When the clear acrylic head of a swimming robot is lowered onto its hull, this part has to find the top of an upright guide inside and then hold it sideways, whichever way the head is turned. All heights are measured down from the face of a round recess in the head, 30.05 mm across and 1 mm deep: the guide, 15 mm square with 2 mm corner radii, ends at 1.5 mm under a rubber pad 14 mm square; a rack on one of its sides, 8 mm wide and reaching 9.2 mm from the guide's axis, ends at 9 mm; moving parts pass at 13 mm. With the robot lying level the guide pushes sideways with about 30 N, in dry air, and five seats are needed a year.

The head may come down at any angle, so the seat is round and touches only the guide's four corners. Over those corners the guide measures 19.56 mm; a bore of 19.8 mm leaves 0.24 mm.

I turn it from acrylic, like the head: it glues well there, expands with it and stays clear. The outside is 30 mm, for the recess, which leaves a wall of 5.1 mm, ample for 30 N.

The seat is 9.5 mm long. The lower 4 mm open as a 45° funnel to 27.8 mm, which catches a guide that stands up to 4 mm off centre. The remaining 5.5 mm are plain bore, and the guide reaches 4 mm into them. The rack's corners lie 10 mm from the axis and would foul the bore, but the rack's end enters only the mouth of the funnel, by 0.5 mm. Below the seat 3.5 mm stay free for the moving parts.

The part in CadQuery (millimetres):

```python
"""Guide seat. Finds the guide's top as the head comes down, at any angle.

z = 0 at the funnel's mouth, z upward; the top, at z = 9.5, lies on the face of the head's recess.
"""

import cadquery as cq

SEAT_D = 30
SEAT_T = 9.5
SEAT_BORE = 19.8
SEAT_FUNNEL = 4

bore, outside = SEAT_BORE / 2, SEAT_D / 2
seat = (
    cq.Workplane("XZ")
    .polyline([(bore + SEAT_FUNNEL, 0), (outside, 0), (outside, SEAT_T), (bore, SEAT_T), (bore, SEAT_FUNNEL)])
    .close()
    .revolve(360, (0, 0), (0, 1))
)

result = seat
```
